At each of four points a spray tank is bolted down to a hollow box beam, and this piece must set the distance between them. Taking the beam's underside as zero, its lower wall is 1.5 mm thick and its top lies at 60 mm. On top lie 12 mm rubber pads that should be squeezed by 1.2 mm. An M6 bolt comes up through the lower wall into a threaded insert in the tank, whose end face is 12 mm across. The beam's upper wall has a 10.2 mm hole here. Besides the bolt's tension, each point carries about 220 N from the liquid in a hard landing. It is wet outdoors, and 800 pieces are needed a year.

The bolt has to pull against metal, or its tension would crush the pads and bend the hollow beam. So a tube stands on the beam's lower wall, passes its upper wall and meets the tank's insert. Its length follows from the stack: 60 + 12 - 1.2 - 1.5 = 69.3 mm.

A 10 mm outside diameter drops through the 10.2 mm hole and stays inside the insert's 12 mm face. The 6.4 mm bore passes the M6 bolt. That leaves 46 mm² of aluminium, on which the liquid's 220 N is only 4.7 MPa, so nearly all of the section serves the bolt's tension.

Plain 6061-T6 tube, sawn to length and tumbled, needs no turning. Tumbling takes off the burrs that would tilt it on its seats.

The part in FreeCAD (millimetres):

```python
"""Tank spacer. It reaches from the beam's lower wall to the tank's insert, and so sets the squeeze of the pads.

z = 0 is the tube's lower end, 1.5 mm above the beam's underside. HINGE_Z, DECK_UP and TANK_SEAT are heights above the ground, where that underside lies at 607.
"""

import FreeCAD as App
import Part
from FreeCAD import Vector

HINGE_Z = 615
ROOT_LOW = -8
ROOT_TOP = 52
DECK_GAP = ROOT_TOP - ROOT_LOW
DECK_UP = HINGE_Z + ROOT_TOP
BEAM_WALL = 1.5
SLEEVE_D, SLEEVE_BORE = 10, 6.4
PAD_T = 12
PAD_SQUEEZE = 1.2
TANK_SEAT = DECK_UP + PAD_T - PAD_SQUEEZE
TANK_SPACER_L = TANK_SEAT - (DECK_UP - DECK_GAP + BEAM_WALL)
bore = SLEEVE_BORE
outside = SLEEVE_D
height = TANK_SPACER_L
start = 0

base = Vector(0, 0, start)
piece = Part.makeCylinder(outside / 2, height, base).cut(Part.makeCylinder(bore / 2, height, base))

result = piece
Part.show(result)
```
